Each roller of a small hose pump turns on a pin that stands in the rotor's face, 6 mm from the shaft's axis. The rotor is aluminium, 6 mm thick, with a 2.5 mm through hole for the pin. The acetal roller is 6.3 mm long with a 3.5 mm bore, and its outer end is coned down to 4.5 mm. It must spin freely at up to 60 turns of the rotor a minute, stay on, and let a hose slide in past its end. A cover closes the space 8.5 mm above the rotor's face. If the pump jams, the motor's 0.12 N m can fall on one pin, which is 20 N sideways. With three rollers in each of twelve pumps, an instrument uses 36, so 2,160 a year are wanted.

At 2,160 a year this is bar-lathe work, so one turned piece serves as stem, journal and head. Free-cutting 303 stainless suits it, and resists splashes.

The stem is 2.52 mm, knurled and 5.5 mm long, for a press into the 2.5 mm hole without coming out behind. The journal is 3.42 mm, giving the roller 0.08 mm of play. Its step down to the stem seats on the rotor's face and sets the height. At 6.7 mm long, the journal leaves the roller 0.4 mm of end float.

The head is the bar's own 4.5 mm, matching the roller's small end. Its 0.7 mm cone carries on the roller's slope, so the hose finds no edge. The top is at 7.7 mm, 0.8 under the cover.

With 20 N at the journal's far end, the stem bears 20 x 6.7 / 1.53 = 88 MPa, well below what 303 yields at.

The model, in FreeCAD:

```python
"""Roller pin. Its knurled stem is pressed into the rotor; its head keeps the roller on"""

import FreeCAD as App
import Part
from FreeCAD import Vector

ROLLER_L = 6.3
ROLLER_BORE = 3.5
ROLLER_FLOAT = 0.2
RUN_PLAY = 0.08
PIN_HOLE, PIN_TIGHT, PIN_STEM, PIN_HEAD, PIN_HEAD_T, PIN_CONE = 2.5, 0.02, 5.5, 4.5, 1, 0.7


def half_section(corners):
    """Half the section of a round piece, through corners (diameter, z) or (diameter, z, chamfer)."""
    points, out = [Vector(c[0] / 2, 0, c[1]) for c in corners], []
    for k, (c, point) in enumerate(zip(corners, points)):
        out += [point + (points[j % len(points)] - point).normalize() * c[2] for j in (k - 1, k + 1)] if len(c) > 2 else [point]
    return Part.Face(Part.makePolygon(out + [out[0]]))


stem, journal, top = PIN_HOLE + PIN_TIGHT, ROLLER_BORE - RUN_PLAY, ROLLER_L + 2 * ROLLER_FLOAT
pin = half_section([(0, -PIN_STEM), (stem, -PIN_STEM, 0.3), (stem, 0), (journal, 0), (journal, top), (PIN_HEAD, top), (PIN_HEAD, top + PIN_HEAD_T, PIN_CONE), (0, top + PIN_HEAD_T)]).revolve(Vector(0, 0, 0), Vector(0, 0, 1), 360)

result = pin
Part.show(result)
```
